This part holds the upright spindle of a laboratory shaker on a steel base plate, in a round recess 100.1 mm wide and 2 mm deep. Heights count from the recess floor: a 6203 bearing (17 × 40 × 12) lies at 15 to 27 mm and a 6204 (20 × 47 × 14) at 41 to 55 mm; below them a balance weight of 36 mm radius turns at 2 to 12 mm, with a set screw at 7 mm that a key must reach from the side, a pulley turns from 56 mm upwards, and the nearest fixed neighbour stands 59 mm from the axis. At 2,500 rpm up to 1.4 kN on the upper bearing and 1.0 kN on the lower turn with the spindle, and the part may run 40 K above the room, which may be at 4 to 40 °C; 2,000 a year.

Because the load turns with the spindle, it runs round the outer rings, which would creep in a loose bore. I turn the part from 6061-T6, which cuts fast, and pay for that in the fit: over 40 K a 47 mm aluminium bore grows about 0.02 mm more than the steel ring. Both bores are therefore 0.035 mm under size, to JS6, and at nominal sizes the larger keeps about 0.013 mm of grip when warm in a room at 20 °C. The fit alone does not hold: with the bore 0.008 mm over and the ring 0.011 mm under, the ring is even there 0.006 mm loose and can creep. In a room at 40 °C the rise is 60 K, the 47 mm bore grows 0.033 mm more than its ring and keeps only 0.002 mm at nominal sizes, and at the same limits the ring is 0.017 mm loose. So I also bond the rings: the drawing calls for a thin coat of anaerobic retaining compound, rated for 100 °C or more, in both bores as the rings are pressed in. Once cured, it keeps them from creeping where the grip is gone.

The rings seat against a lip between them, bored 41 mm at the upper ring and 35 mm at the lower. The body is 60 mm across, which leaves 6.5 mm of wall round the larger bearing.

Below, a 100 mm flange fills the recess and centres the spindle. It is 21 mm thick because it also houses the weight, in a room 76 mm wide and 14 mm high, with 2 mm free all round. Four M5 screws on a 62 mm square pass through its wall, and a 6 mm side hole lets the key in.

The model, in build123d:

```python
"""Spindle housing."""

from build123d import *

FOOT_H = 15
BASE_T = 12
BASE_TOP = FOOT_H + BASE_T
SEAT_DEEP = 2
SEAT_Z = BASE_TOP - SEAT_DEEP
UPPER_BEARING, UPPER_Z, LOWER_BEARING, LOWER_Z = (20, 47, 14), 66, (17, 40, 12), 40  # 6204 and 6203, shielded, clearance C4
BORE_FIT = 0.035  # under size; retaining compound in both bores holds the rings when the aluminium is warm
CASE_D, CASE_FLANGE, CASE_FLANGE_T, CASE_ROOM, CASE_LIPS, CASE_SCREWS, KEY_HOLE = 60, 100, 21, (76, 14), (35, 41), 62, 6  # the spindle's housing
CASE_H = UPPER_Z + UPPER_BEARING[2] - SEAT_Z
TAIL_Z = 27
LOWER_T = 10
CLEAR = {3: 3.4, 4: 4.5, 5: 5.5, 8: 9, 12: 13.5}  # clearance holes
EDGE = 0.5
UP = (Align.CENTER, Align.CENTER, Align.MIN)


def corners(x, y):
    return [(-x, -y), (x, -y), (x, y), (-x, y)]


CASE_HOLES = corners(CASE_SCREWS / 2, CASE_SCREWS / 2)

lower, upper = LOWER_Z + LOWER_BEARING[2] - SEAT_Z, UPPER_BEARING[2]
with BuildPart() as case:
    Cylinder(CASE_FLANGE / 2, CASE_FLANGE_T, align=UP)
    Cylinder(CASE_D / 2, CASE_H, align=UP)
    chamfer([case.edges().sort_by(Axis.Z)[k] for k in (0, -1)], EDGE)
    Hole(CASE_LIPS[0] / 2)
    with Locations((0, 0, CASE_H)):
        CounterSinkHole((UPPER_BEARING[1] - BORE_FIT) / 2, UPPER_BEARING[1] / 2 + EDGE, upper, 90)
        Hole(CASE_LIPS[1] / 2, upper + 2)
    Cylinder(CASE_ROOM[0] / 2, CASE_ROOM[1], align=UP, mode=Mode.SUBTRACT)
    with Locations(Location((0, 0, CASE_ROOM[1]), (180, 0, 0))):
        CounterSinkHole((LOWER_BEARING[1] - BORE_FIT) / 2, LOWER_BEARING[1] / 2 + EDGE, lower - CASE_ROOM[1], 90)
    with Locations(*CASE_HOLES):
        Hole(CLEAR[5] / 2)
    with BuildSketch(Plane.XZ), Locations((0, TAIL_Z + LOWER_T / 2 - SEAT_Z)):  # for the key of the lower weight's screw
        Circle(KEY_HOLE / 2)
    extrude(amount=-CASE_FLANGE, mode=Mode.SUBTRACT)

result = case.part
```
